- Cross member at the foot of a pallet stacker's mast: it ties the two legs together and carries the lift cylinder.
- Datum: the body's rear face, the truck's centre line and the legs' top face; distances run forward from the rear face, and left is as seen looking to the rear.
- Legs: 50 mm high, inner faces 185 mm each side of the centre line.
- Cylinder: stands upright 55 mm forward, on the centre line, level with the legs' tops. Its foot has a pilot 29.7 mm across and 8 mm long, and pushes down with up to 39 kN.
- Height encoder: stands on the same level, held by two M5 x 12 screws through 3 mm ears, 50 mm forward, 90 and 166 mm left of centre.
- A sheet guard stands 101 mm forward.
- The legs' undersides are 22 mm above the floor; nothing may hang lower.
- Dry indoor use; 300 a year.

The cylinder's 39 kN lands in the middle of a 370 mm span, so this is a short, thick beam. S355 flat bar, 100 x 50, is sawn to 370 mm and fills the gap between the legs at their full height.

Taken as simply supported, the moment is 39 kN x 370 / 4 = 3.6 kN m. At the section weakened by the cylinder's socket that gives about 105 MPa.

The socket is 30 mm wide and 10 mm deep: the 8 mm pilot centres the cylinder without touching bottom, and the foot's shoulder carries the force. Two blind M5 threads, 12 mm deep, take the encoder.

Both ends have 8 mm bevels along their top and bottom edges. The welds fill these, so no bead stands up under the neighbouring parts or down towards the floor.

The part in build123d (millimetres):

```python
"""Leg beam. Ties the legs together and carries the cylinder; its ends are bevelled for their welds.

The origin lies on the body's rear face and the centre line, level with the legs' undersides: 50 below the brief's datum.
x runs to the rear, so forward is negative; y runs to the left as seen looking to the rear. BACK, RAM_X and the x of WIRE_AT are measured from the body's front.
"""

import math
from build123d import *

UP = (0, 0, 1)
DOWN = (0, 0, -1)
SIDES = (1, -1)
PITCH = {3: 0.5, 4: 0.7, 5: 0.8, 6: 1, 8: 1.25, 10: 1.5, 12: 1.75, 14: 2, 20: 2.5}
BACK = 375
LEG_H = 50
LEG_W = 130
BEVEL_W = 8
BEAM_W = 100
FORK_Y = 250
WIRE_AT = (325, 128)
RAM_X = 320
FOOT_PILOT = 30
FOOT_SPIGOT = 8
DRAW_WIRE_SCREWS = [(WIRE_AT[0], WIRE_AT[1] + s * 38) for s in SIDES]


def eased(points):
    """The corners of an outline as (start, middle, end). A third number rounds a corner, or chamfers it if it is negative."""
    out = []
    for k, p in enumerate(points):
        here, size = Vector(*p[:2]), p[2] if len(p) > 2 else 0
        a, b = ((Vector(*points[i % len(points)][:2]) - here).normalized() for i in (k - 1, k + 1))
        half = math.radians(a.get_angle(b)) / 2
        reach = size / math.tan(half) if size > 0 else -size
        out.append((here + a * reach, here + (a + b).normalized() * size * (1 / math.sin(half) - 1) if size > 0 else None, here + b * reach))
    return out


def chain(points, closed=True):
    """The lines and arcs through these corners."""
    corners, edges = eased(points), []
    for k, (start, middle, end) in enumerate(corners):
        if (end - start).length > 1e-6:
            edges.append(Edge.make_three_point_arc(start, middle, end) if middle is not None else Edge.make_line(start, end))
        following = corners[(k + 1) % len(corners)][0]
        if (closed or k + 1 < len(corners)) and (following - end).length > 1e-6:
            edges.append(Edge.make_line(end, following))
    return edges


def outline(points, mode=Mode.ADD):
    """Adds a closed outline to the sketch."""
    add(Face(Wire(chain(points))), mode=mode)


def mirrored(points):
    """A half outline and its mirror image about the second axis."""
    return [*points, *((-p[0], *p[1:]) for p in reversed(points))]


def at(point, way=UP):
    """A place whose z points that way."""
    return Plane(point, z_dir=way).location


def boss(points, way, d, length, mode=Mode.ADD):
    """Round bosses that start at the points."""
    with Locations(*(at(p, way) for p in points)):
        Cylinder(d / 2, length, align=(Align.CENTER, Align.CENTER, Align.MIN), mode=mode)


def holes(points, way, d, depth):
    boss(points, way, d, depth, Mode.SUBTRACT)


def blind_taps(points, way, d, depth):
    """Blind threads, with the tap drill three pitches deeper."""
    holes(points, way, d, depth)
    holes(points, way, d - PITCH[d], depth + 3 * PITCH[d])


BEAM_HALF = FORK_Y - LEG_W / 2

with BuildPart() as beam:
    with BuildSketch(Plane.YZ):
        outline(mirrored([(BEAM_HALF, 0, -BEVEL_W), (BEAM_HALF, LEG_H, -BEVEL_W)]))
    extrude(amount=-BEAM_W)
    holes([(RAM_X - BACK, 0, LEG_H)], DOWN, FOOT_PILOT, FOOT_SPIGOT + 2)  # socket for the cylinder's foot
    blind_taps([(x - BACK, y, LEG_H) for x, y in DRAW_WIRE_SCREWS], DOWN, 5, 12)

result = beam.part
```
